- Sits between a sensor cradle's cheek and a fixed bracket. A hand knob squeezes the three together and friction holds the sensor's pitch.
- Datum: the pivot axis.
- Cheek and bracket are aluminium sheet, 3.04 mm apart. The cheek's round ear has a radius of 12.5 mm.
- An M6 stud passes through the middle.
- A 4 mm stop pin is pressed into the cheek, 8.5 mm from the axis, and crosses to a slot in the bracket. The cheek is only 1.9 mm thick, so the pin needs support close to the slot.
- Load: about 800 N from the knob; up to 165 N sideways on the pin.
- Slip should always occur on the same face.
- 240 a year.

The pin would stand out of a thin cheek like a short lever, with its load 3 mm and more away. The ring surrounds it over that whole distance: a reamed 4.02 mm hole slips over the pin and steadies it right up to the bracket.

The same pin locks the ring to the cradle. Of the ring's two faces, only the one against the bracket can then slip, steel on aluminium, and the cheek is not worn.

At 24 mm across, the ring stays inside the ear and keeps 1.5 mm of metal outside the pin's hole. The pin's 165 N over that rim is 165 / (1.5 × 3.04) = 36 MPa, which is little for S355 steel. The bore is 6.4 mm for the M6 stud.

It is cut by laser from 3.04 mm plate, which fills the gap without machining the faces. Zinc plating protects it. Only the pin's hole is reamed, in a jig and after plating: 8 µm of zinc on its wall would take 0.016 of the 0.02 mm that lets it slip over the pin.

CAD program (build123d, mm):

```python
"""Friction ring."""

from typing import NamedTuple
from build123d import *

DOWN = (0, 0, -1)
RIGHT = (1, 0, 0)
BACK = (0, 1, 0)
PITCH = {2.5: 0.45, 3: 0.5, 4: 0.7, 5: 0.8, 6: 1, 8: 1.25, 16: 1.5}
RUN_OUT = 2  # pitches drilled beyond a blind thread
ON_BASE = (Align.CENTER, Align.CENTER, Align.MIN)


class Holes(NamedTuple):
    """Equal holes: their mouths, the way into the metal, diameter and depth (of the thread, if tapped)."""

    at: list
    way: tuple
    d: float
    depth: float
    kind: str = "drilled"  # or tapped, reamed, milled, bored
    through: bool = False
    head: tuple = ()  # counterbore: diameter, depth
    sink: float = 0  # diameter of a 90 degree countersink or lead-in


PIN_FIT = 0.02
RING_D, RING_BORE, RING_T = 24, 6.4, 3.04  # friction ring between cradle and bracket
STOP_R = 8.5
STOP_D = 4
RING_PIN = Holes([(STOP_R, 0, RING_T)], DOWN, STOP_D + PIN_FIT, RING_T, "reamed", True)


def facing(point, way, x=None):
    """The place at point whose z runs along way."""
    return Plane(point, x_dir=x or (BACK if abs(way[0]) > 0.9 else RIGHT), z_dir=way).location


def half_section(points):
    """A closed (radius, z) outline to revolve about z."""
    with BuildSketch(Plane.XZ) as sketch:
        Polygon(*points, align=None)
    return sketch.sketch


def hole_shape(h):
    r = h.d / 2
    mouth = [(h.head[0] / 2, 0), (h.head[0] / 2, h.head[1]), (r, h.head[1])] if h.head else [(h.sink / 2, 0), (r, h.sink / 2 - r)] if h.sink else [(r, 0)]
    if h.through or h.kind in ("milled", "bored"):
        floor = [(r, h.depth), (0, h.depth)]
    elif h.kind == "tapped":
        core, deep = r - PITCH[h.d] / 2, h.depth + RUN_OUT * PITCH[h.d]
        floor = [(r, h.depth), (core, h.depth), (core, deep), (0, deep + 0.6 * core)]
    else:
        floor = [(r, h.depth), (0, h.depth + 0.6 * r)]
    with BuildPart() as shape:
        revolve(half_section([(0, 0), *mouth, *floor]), Axis.Z)
    return shape.part


def drill(*patterns):
    """Cuts the holes in the part that is being built."""
    for h in patterns:
        shape = hole_shape(h)
        with Locations(*[facing(p, h.way) for p in h.at]):
            add(shape, mode=Mode.SUBTRACT)


with BuildPart() as ring:
    Cylinder(RING_D / 2, RING_T, align=ON_BASE)
    Hole(RING_BORE / 2)
    drill(RING_PIN)

result = ring.part
```
